Below a granulator's rotor hangs a hinged cradle that carries the curved screen. We need its end plates, one beside each chamber wall; a rib shares the load at mid-width.

Measure from the rotor's axis. The screen is 3 mm thick, 107 mm in outer radius, and runs from 5° below axis level in front to 30° below it behind. Knives drag it up at the front: allow 218 N m/0.1 m/3 = 730 N per support.

The pivot is 130 mm behind and 82 mm below: a 16 mm journal, 10 mm long between wall and collar. The cradle's front plate has its inner face 154 mm ahead. Its back plate meets the cheek's inner side 109 to 115 mm behind. The front block reaches down to 35 mm below the axis. The fixed knife's underside is 3 mm below it at 115 mm ahead, rising rearward at 12°.

The bin passes 137 mm below. Opened 78°, the cradle lands on a deck edge 162 mm behind and 169 mm below. Yearly need: 600.

The cheek has to seat the screen, hold it down and swing, all in one plane. A flat plate of 8 mm S235, cut by laser, does all three. It also fits the 10 mm journal with 1 mm free on each side.

The saddle is cut to the screen's outer radius of 107 mm. At the front a horn rises beside the screen, and above the screen's edge the cut steps in to 104 mm. That 3 mm step is a hook over the full thickness of the screen, which slides in under it and needs no screws. The hook is 4.3 mm deep at its root, so 730 N bends it to 730 × 1.5/(8 × 4.3²/6) = 44 MPa. The horn ends 5 mm below axis level, just under the fixed knife.

Below the screen 25 mm of plate remains, and the straight lower edge clears the bin by 5 mm. It is also the edge that lands on the deck.

The pivot hole is 16.2 mm, with 11.9 mm of steel behind it. The rear corners are rounded to 20 mm.

The part in OpenSCAD (millimetres):

```openscad
// Cradle cheek.

$fn = 360;

AXIS_Y = 160;
AXIS_Z = 557;
AXIS = [AXIS_Y, AXIS_Z];
PIVOT = [290, 475];  // the cradle's
PIVOT_D = 16;
PIVOT_PLAY = 0.2;
SCREEN_R = 104;
SCREEN_T = 3;
SCREEN_HOOKED = 185;
CRADLE_FOOT = 425;
CRADLE_T = 6;
CHEEK_T = 8;
CHEEK_TOP = 514;
CHEEK_HEEL = 503;
CHEEK_BOSS_R = 20;
// the knives drag the screen up under a hook on each horn
HORN_FOOT = 34;
HORN_Y = 45;
HORN_TOP = 552;
HORN_R = 4;

// Points of the arc that rounds corner b, on the way from a to c.
function fillet(a, b, c, r) =
    let (
        u = (a - b) / norm(a - b),
        v = (c - b) / norm(c - b),
        half = acos(u * v) / 2,
        centre = b + (u + v) / norm(u + v) * r / sin(half),
        start = b + u * r / tan(half) - centre,
        from = atan2(start[1], start[0]),
        turn = (cross(u, v) < 0 ? 1 : -1) * (180 - 2 * half),
        steps = ceil($fn * abs(turn) / 360)
    )
    [for (i = [0:steps])
        let (angle = from + turn * i / steps)
        centre + r * [cos(angle), sin(angle)]];

// Polygon with a radius for each corner, 0 for a sharp one.
module rounded_polygon(corners, radii) {
    n = len(corners);
    polygon([
        for (i = [0:n - 1])
            for (p = radii[i] == 0
                    ? [corners[i]]
                    : fillet(corners[(i + n - 1) % n], corners[i], corners[(i + 1) % n], radii[i]))
                p
    ]);
}

module bed() {
    difference() {
        circle(SCREEN_R + SCREEN_T);
        rotate(SCREEN_HOOKED)
            translate([0, -SCREEN_R])
                square([2 * SCREEN_R, SCREEN_R]);
    }
    circle(SCREEN_R);
}

// Outline of a plate that backs the screen, as far as rear.
module saddle(rear, rear_r) {
    corners = [
        [CRADLE_T, CRADLE_FOOT],
        [rear, CRADLE_FOOT],
        [rear, CHEEK_HEEL],
        [AXIS_Y, CHEEK_HEEL],
        [AXIS_Y, HORN_TOP],
        [HORN_Y, HORN_TOP],
        [HORN_FOOT, CHEEK_TOP],
        [CRADLE_T, CHEEK_TOP]
    ];
    difference() {
        translate(-AXIS)
            rounded_polygon(corners, [0, rear_r, rear_r, 0, 0, HORN_R, HORN_R, 0]);
        bed();
    }
}

module cheek() {
    linear_extrude(height = CHEEK_T, center = true)
        difference() {
            saddle(PIVOT[0] + CHEEK_BOSS_R, CHEEK_BOSS_R);
            translate(PIVOT - AXIS)
                circle(d = PIVOT_D + PIVOT_PLAY);
        }
}

cheek();
```
